Design the holder that anchors a robot's cable harness where it leaves the turning column for the arm.

Datum: the midpoint between two M6 threads, 28 mm apart along x, in a flat iron landing. The landing reaches 18 mm outwards (y) from them; z is up.

- The harness is a 27 mm bundle running outwards. Its centre must be held 38 mm above the landing and about 60 mm out.
- It is gripped by a split rubber grommet with a groove for a 44 mm hole in 3 mm sheet.
- The harness arrives with its connectors fitted, so it cannot be threaded through a closed hole.
- Allow for a 100 N tug in any direction.
- Spatter and dust, indoors.
- 300 a year.

One strip of 3 mm S235, laser cut and bent once, gives both the foot and the upright, and 3 mm is what the grommet's groove takes. It is painted.

The upright carries a 44 mm hole at 38 mm height, open at the top through a 28 mm mouth. The 27 mm bundle drops in from above, while the grommet cannot get out, since the mouth is narrower than the hole. The top is rounded to the strip's half width, 30 mm.

The hole's lower edge is 16 mm up and the bend ends at 6 mm, so bending does not pull the hole out of round. The inside radius is 3 mm.

A 100 N tug is worst when it pulls up and back towards the column. Its lever is then 70 mm, which puts about 7 N m on the foot at the screws. There 47 mm of width is left between and beside the holes, which gives 100 MPa, where S235 yields at 235.

The part in CadQuery (millimetres):

```python
"""Harness bracket."""

import cadquery as cq

CLEARANCE = {3: 3.4, 4: 4.5, 5: 5.5, 6: 6.6, 8: 9, 10: 11, 12: 13.5, 16: 18}  # ISO 273, medium; M16 has 0.5 more

GROMMET_HOLE = 44
SHEET = 3
BUNDLE_GRIP = 27
BRACKET_TAPS = [(-14, 0), (14, 0)]
BRACKET_WIDTH, BRACKET_FOOT, BRACKET_EYE, BRACKET_BEND = 60, (-12, 58), 38, 3
BRACKET_MOUTH = BUNDLE_GRIP + 1  # the harness is laid into the eye from above

back, out = BRACKET_FOOT
eye_plane = cq.Workplane("XZ", origin=(0, out, BRACKET_EYE))

bracket = (
    cq.Workplane("YZ", origin=(-BRACKET_WIDTH / 2, 0, 0))
    .moveTo(back, 0)
    .lineTo(out - BRACKET_BEND, 0)
    .tangentArcPoint((out + SHEET, SHEET + BRACKET_BEND), relative=False)
    .lineTo(out + SHEET, BRACKET_EYE)
    .lineTo(out, BRACKET_EYE)
    .lineTo(out, SHEET + BRACKET_BEND)
    .tangentArcPoint((out - BRACKET_BEND, SHEET), relative=False)
    .lineTo(back, SHEET)
    .close()
    .extrude(BRACKET_WIDTH)
)
eye = eye_plane.circle(BRACKET_WIDTH / 2).extrude(-SHEET)
mouth = cq.Workplane("XY", origin=(0, out, BRACKET_EYE)).box(
    BRACKET_MOUTH, 4 * SHEET, BRACKET_WIDTH, centered=(True, True, False)
)
grommet_hole = eye_plane.circle(GROMMET_HOLE / 2).extrude(-SHEET)
screw_holes = (
    cq.Workplane("XY")
    .pushPoints(BRACKET_TAPS)
    .circle(CLEARANCE[6] / 2)
    .extrude(SHEET)
)

result = bracket.union(eye).cut(mouth).cut(grommet_hole).cut(screw_holes)
```
